Two equal side plates form the lower limb of an inspection arm, between shoulder and elbow. Design the plate; x runs from the shoulder axis along the limb, y upward.

- Shoulder: a flanged bush, 15 mm in diameter, is pressed in at the origin.
- Lifting pin at (91, 17): an 8 mm spigot, and three M4 screws on a 9 mm radius from outside. It brings 935 N to each plate, from a link whose middle lies 13 mm outside the plate's.
- Elbow at (395, 11): a 46 mm hub with three M4 threads on an 18.5 mm radius. A 16 mm spacer passes through the plate there.
- Cross blocks have M4 threads at x = 129 and 365, at y = -3 and 25.
- A carriage slides between the blocks, gripping the plate from above and below between faces 40.2 mm apart, centred on y = 11. These faces are 60 mm long and reach over the blocks: they run from x = 122 to 368.
- An angle sensor's bracket needs M3 threads at (351, -3.7) and (348.7, 8.1).
- The limb swings from 4° below level to 116° above it. Under the shoulder two fixed, level bars lie in the plates' own planes, with their top edges 41 mm below the shoulder axis.
- The shoulder's peak torque is 46 N m for both plates.
- Four a year.

One flat plate does two jobs here: it is the limb's side and the carriage's rail. Over the carriage's whole way it is therefore a straight bar, 40 mm high. Its long edges are milled after laser cutting and hard anodised, so that the carriage runs dry.

At the lifting pin each plate carries 23 N m. With the holes there taken off, 23,000 / 980 gives 23 MPa. The link acts 13 mm to the side, and so bends the plate across its thickness too, with 935 x 13 = 12,200 N mm. Even if one side of the pin took all of it, on the 29 mm of height that the holes leave, 12,200 / 121 gives 101 MPa. Together that is 124 MPa, about half of the 240 MPa at which 6061-T6 may yield. Stress would still allow 4 mm, but 5 mm gives the M4 threads at the pin their grip and the carriage a wide enough edge.

The holes for the shoulder bush and the pin's spigot are reamed, as they carry load without play. The elbow opening is 17 mm, which lets the spacer through freely. A round end of 48 mm covers the elbow hub. At the shoulder, the corners behind the axis stay within 40 mm of it, and so swing past the fixed bars with 1 mm to spare.

Since all holes go straight through, the same plate serves left and right. The sensor's threads stay empty on one side.

The part in build123d (millimetres):

```python
"""Lower link plate."""

import math
from functools import cache
from build123d import *

COLLAR_PLAY = 0.5
PIN_RING_D = 16
RUNNER_H = 40
RUNNER_T = 5
SHIM_SEAT = 15
LOWER_L, LOWER_MID, ELBOW_HUB_D, ELBOW_BOLT_R = 395, 11, 46, 18.5
LOWER_HEAD = [(33, -9, 3), (28, -34, 4), (-36, -36, 33), (-37, 16, 5), (-25, 31, 5)]
SHOULDER_CRANK = (91, 17)
CRANK_SPIGOT = 8
CRANK_BOLT_R = 9
ELBOW_START = 145
SENSOR_REACH = 46
SENSOR_ARM_BOLT = 6
ELBOW_SENSOR_TURN = 191
SCREW_BLOCK_T = 10
SCREW_BLOCK_BOLT = 14
TRAVEL = 190
OVERRUN = 3
CARRIAGE_L = 36
CARRIAGE_PIN = (8, 26)
END_BLOCK_X = SCREW_BLOCK_T + CARRIAGE_L + TRAVEL
CLEARANCE = {3: 3.4, 4: 4.5, 5: 5.5, 6: 6.6, 8: 9}
CUT = Mode.SUBTRACT


def polar(r, angle):
    return Vector(r * math.cos(math.radians(angle)), r * math.sin(math.radians(angle)))


def circle_of(r, count, start=0):
    return [tuple(polar(r, start + 360 * k / count))[:2] for k in range(count)]


def outline(corners, plane=Plane.XY):
    """A polygon; a third number rounds that corner."""
    with BuildSketch(plane) as sketch:
        Polygon(*[c[:2] for c in corners], align=None)
        for x, y, radius in (c for c in corners if len(c) > 2):
            fillet(sketch.vertices().sort_by_distance((x, y, 0))[0], radius)
    return sketch.sketch


ELBOW_FACE = ELBOW_START - OVERRUN - CARRIAGE_PIN[0] - SCREW_BLOCK_T
SCREW_BLOCK_BOLTS = [(x + SCREW_BLOCK_T / 2, z) for x in (0, END_BLOCK_X) for z in (-SCREW_BLOCK_BOLT, SCREW_BLOCK_BOLT)]
CRANK_BOLTS, SENSOR_ARM_BOLTS = circle_of(CRANK_BOLT_R, 3), [(SENSOR_REACH, way * SENSOR_ARM_BOLT) for way in (-1, 1)]


@cache
def make_lower_link_plate():
    """The carriage runs on its long edges, which are milled and hard anodised."""
    with BuildPart() as plate:
        with BuildSketch():
            add(outline([(LOWER_L, LOWER_MID + RUNNER_H / 2), *reversed(LOWER_HEAD), (LOWER_L, LOWER_MID - RUNNER_H / 2)]))
            with Locations((LOWER_L, LOWER_MID)):
                Circle(ELBOW_HUB_D / 2 + 1)
                Circle(PIN_RING_D / 2 + COLLAR_PLAY, mode=CUT)
                with Locations(*circle_of(ELBOW_BOLT_R, 3)):
                    Circle(CLEARANCE[4] / 2, mode=CUT)
            Circle(SHIM_SEAT / 2, mode=CUT)
            with Locations(SHOULDER_CRANK):
                Circle(CRANK_SPIGOT / 2, mode=CUT)
                with Locations(*CRANK_BOLTS):
                    Circle(4 / 2, mode=CUT)
            with Locations((LOWER_L, LOWER_MID)), Locations(Rot(0, 0, ELBOW_SENSOR_TURN)), Locations(*SENSOR_ARM_BOLTS):
                Circle(3 / 2, mode=CUT)
            with Locations(*[(ELBOW_FACE + x, LOWER_MID + z) for x, z in SCREW_BLOCK_BOLTS]):
                Circle(CLEARANCE[4] / 2, mode=CUT)
        extrude(amount=RUNNER_T / 2, both=True)
    return plate.part


result = make_lower_link_plate()
```
